Three motors stand round a robot's elbow gearbox, and each drives its own wheel on one common axis. This pinion belongs to the farthest wheel. It must come in and out with its motor while the nearer wheels stay in place.

All distances are from the motor's mounting face, along its shaft. The motor's axis is 96 mm from that of the wheels.

| Neighbour | Position, mm | Size |
|---|---|---|
| Motor shaft | 10 to 68 | 24 mm, key 8 x 7, M10 thread in the end |
| First wheel, to be passed | 25 to 38 | 108 mm over its teeth |
| Second wheel, to be passed | 45 to 58 | 118 mm over its teeth |
| Mating wheel | 70 to 83 | module 2, 62 teeth, 20° |
| Gearbox's end wall | from 87 | closed ahead of the shaft |

Torque is 12 N m, and 30 N m at peak, reversing, in grease. Teeth can't be ground in this shop. The yearly number is 3,000.

The way in decides whether this pinion works. With 62 teeth on the mate and 96 mm centres it gets 34 teeth and a tip radius of 36 mm. That leaves 96 − 36 = 60 mm to the common axis, and the larger wheel to be passed reaches 59 mm. It slides by with 1 mm to spare.

The teeth start at 69 mm, just past the shaft's end, and are 15 mm wide for a 13 mm wheel. A 42 mm hub carries them back to the shaft's shoulder, well clear of both nearer wheels.

At peak the tooth force is 30 / 0.034 = 880 N, about 90 MPa at the root. Tempered 42CrMo4 carries that without hardening. So the bore is ground first and the teeth are hobbed from it last, with nothing after that to distort them.

Under the teeth the bore widens from 24 to 34 mm. The end screw and its 30 mm washer sit inside and don't stand out past the pinion. It ends at 85 mm, 2 mm short of the gearbox's end wall.

The model, in CadQuery:

```python
"""J4 pinion."""

import math
import cadquery as cq

LEAD = 0.5  # lead-in chamfer of bores, spigots and shaft ends
KEY_WIDTH, KEY_HEIGHT, KEY_SUNK = 8, 7, 4  # DIN 6885, by motor shaft
MOTOR_SHAFT, MOTOR_REACH = 24, 68
HUB_GAP = 10  # from a motor's face to its shaft's shoulder
MODULE, TEETH = 2, 34
BACKLASH = 0.06  # off each tooth
GEARBOX_REAR = 146
WHEEL_X, WHEEL_WIDTH = 216, 13
HUB, RELIEF = 42, 34  # diameters


def polar(r, angle):
    return r * math.cos(math.radians(angle)), r * math.sin(math.radians(angle))


def contour(steps, side):
    """(radius, z) along steps, with a lead-in at both ends; side is 1 outside and -1 in a bore."""
    points = [(d / 2, z) for d, start, end in steps for z in (start, end)]
    (r0, z0), (r1, z1) = points[0], points[-1]
    return [(r0 - side * LEAD, z0), (r0, z0 + LEAD), *points[1:-1], (r1, z1 - LEAD), (r1 - side * LEAD, z1)]


def flank(module, teeth, backlash, heights=(-0.9, -0.5, 0, 0.5, 1.1)):
    """(radius, half angle of the tooth) up an involute of 20 degrees, at heights in modules over the pitch circle."""
    pitch, pressure = module * teeth / 2, math.radians(20)
    base = pitch * math.cos(pressure)
    half = (math.pi * module / 2 - backlash) / (2 * pitch) + math.tan(pressure) - pressure
    radii = [pitch + module * k for k in heights]
    rolls = [math.acos(min(base / r, 1)) for r in radii]
    return [(r, math.degrees(half - math.tan(a) + a)) for r, a in zip(radii, rolls)]


def tooth_gap(module, teeth, start, end):
    """One gap between two teeth, on +x."""
    side = [polar(r, 180 / teeth - half) for r, half in flank(module, teeth, BACKLASH)]
    root = (module * (teeth / 2 - 1.25), side[0][1] - 0.3 * module)
    return (
        cq.Workplane("XY", origin=(0, 0, start - 1))
        .moveTo(root[0], 0)
        .lineTo(*root)
        .radiusArc(side[0], 0.42 * module)
        .spline(side[1:], includeCurrent=True)
        .lineTo(side[-1][0] + module, 0)
        .mirrorX()
        .extrude(end - start + 2)
    )


start, end, floor = WHEEL_X - GEARBOX_REAR - 1, 85, MOTOR_REACH + 0.5
rim_end = start + WHEEL_WIDTH + 2
outside = contour([(HUB, HUB_GAP, start), (MODULE * (TEETH + 2), start, rim_end), (HUB, rim_end, end)], 1)
inside = contour([(MOTOR_SHAFT, HUB_GAP, floor), (RELIEF, floor, end)], -1)

blank = cq.Workplane("XZ").polyline(outside + inside[::-1]).close().revolve(360, (0, 0), (0, 1))

# The slot in the hub, toward +x
keyway_top = MOTOR_SHAFT / 2 + KEY_HEIGHT - KEY_SUNK + 0.3
keyway = cq.Workplane("XY", origin=(0, 0, HUB_GAP)).box(
    keyway_top, KEY_WIDTH, floor - HUB_GAP, centered=(False, True, False)
)

# All the gaps of a spur gear that has a tooth on +x
gap = tooth_gap(MODULE, TEETH, start, rim_end).val()
gaps = cq.Workplane("XY").polarArray(0, 180 / TEETH, 360, TEETH).eachpoint(lambda loc: gap.moved(loc))

result = blank.cut(keyway).cut(gaps)
```
